With the breaker out of its cradle in a ship's switchboard, each of the two levers that raise the safety shutter must lie on a fixed rest, 20° below its raised position. The rest sits in a 6 mm hole in the cradle's side, a steel sheet 3 mm thick, 77.7 mm behind the lever's pivot and 49.6 mm below it; the lever moves in a plane 6 to 9 mm inward from that sheet, and its flat underside has to stop 5 mm from the hole's centre. Only the lever's own 0.1 kg comes down on it, at every withdrawal and under steady engine vibration, and the breaker's side passes 23 mm from the sheet; 2,000 are needed a year.

A load of 1 N asks nothing of the strength, so the sizes come from where the lever must stop and from the thin sheet that holds the pin. The underside has to lie 5 mm from the hole's centre, which makes the body 10 mm in diameter.

The pin is turned from free-cutting steel bar in one piece and zinc-plated. Its spigot measures 6.04 mm and is pressed into the 6 mm hole, so vibration has no nut to loosen. Three millimetres of sheet would guide a plain pin poorly; here the step from 6 to 10 mm lands on the sheet, sets the depth and keeps the pin square.

The body stands 11 mm inward. The lever's far face is at 9 mm, so it rests on the pin over its full thickness with 2 mm to spare, and the passing breaker is still 12 mm away. Both ends have a small chamfer, which leads the spigot into its hole.

The model, in CadQuery:

```python
"""Shutter rest. Carries the lever while the breaker is out."""

import cadquery as cq

FRAME_T = 3.04
PRESS = 0.04
CRADLE_X = 177
SHUTTER_LEVER_X = 168
LEAD = 0.4

result = (
    cq.Workplane("XY")
    .circle(10 / 2)
    .extrude(CRADLE_X - SHUTTER_LEVER_X + 2)
    .faces("<Z")
    .workplane()
    .circle((6 + PRESS) / 2)
    .extrude(FRAME_T)
    .faces("<Z or >Z")
    .edges()
    .chamfer(LEAD)
)
```
